A flexible feeler strip sticks out from each end of a robot's bumper and bends when it brushes a maize stalk. Its root is only stuck on, and this part must keep it from peeling.

- The strip is 7 mm high and 0.5 mm thick. It lies flat on a steep sheet wall and runs out past the wall's end.
- The wall has two M3 threads, one above the other, 15 mm apart with the strip midway between. They are 7 mm in from the wall's end.
- Washers 7 mm across and 0.5 mm thick lie on the wall round both threads.
- A stalk pushes with about 1 N at the strip's tip, 88 mm beyond the wall's end.
- The strip is a sensor and must not be crushed.
- The wall is 31.5 mm high inside, and rises from a floor with a bend of 1.5 mm inside radius. The strip's middle is 15.5 mm above that floor.
- Two a year, for outdoor use.

Holding the strip down without squeezing it is the whole task. A flat pad across both washers does that: they are as thick as the strip, so the screws' force passes through them and the strip is only trapped.

The pad is 14 mm wide, centred on the threads, so its edge is level with the wall's end and the strip bends there. A 1 N push at the tip lifts the root with 1 × 88/14 = 6.3 N at the pad's inner edge, which 4 mm acrylic carries easily.

It is 26 mm high and fits inside the wall's 31.5 mm, with 2.5 mm free below, which clears the bend, and 3 mm above. The two holes, 15 mm apart, are 3.6 mm, so the M3 screws do not press on the acrylic's bores. The washers leave 15 − 7 = 8 mm between them for the 7 mm strip, 0.5 mm to spare on each side. Laser cutting makes outline and holes in one pass.

The model, in build123d:

```python
"""The pad that holds the feeler strip's root. Its origin is midway between the screws, on the face toward the wall; x runs along the strip, y up the wall and z away from it."""

from build123d import *

WHISKER_PAD = (14, 26, 4)
WHISKER_SCREWS = 7.5
Z = Vector(0, 0, 1)
UP = (Align.CENTER, Align.CENTER, Align.MIN)


def at(point, z=Z, x=None):
    """A place whose z axis points along z."""
    return Location(Plane(origin=point, z_dir=z) if x is None else Plane(origin=point, x_dir=x, z_dir=z))


def rod(start, along, d, length, mode=Mode.ADD):
    with Locations(at(start, along)):
        Cylinder(d / 2, length, align=UP, mode=mode)


def bore(start, along, d, depth):
    rod(start, along, d, depth, Mode.SUBTRACT)


with BuildPart() as pad:
    Box(*WHISKER_PAD, align=UP)
    for s in (1, -1):
        bore((0, s * WHISKER_SCREWS, 0), Z, 3.6, WHISKER_PAD[2])

result = pad.part
```
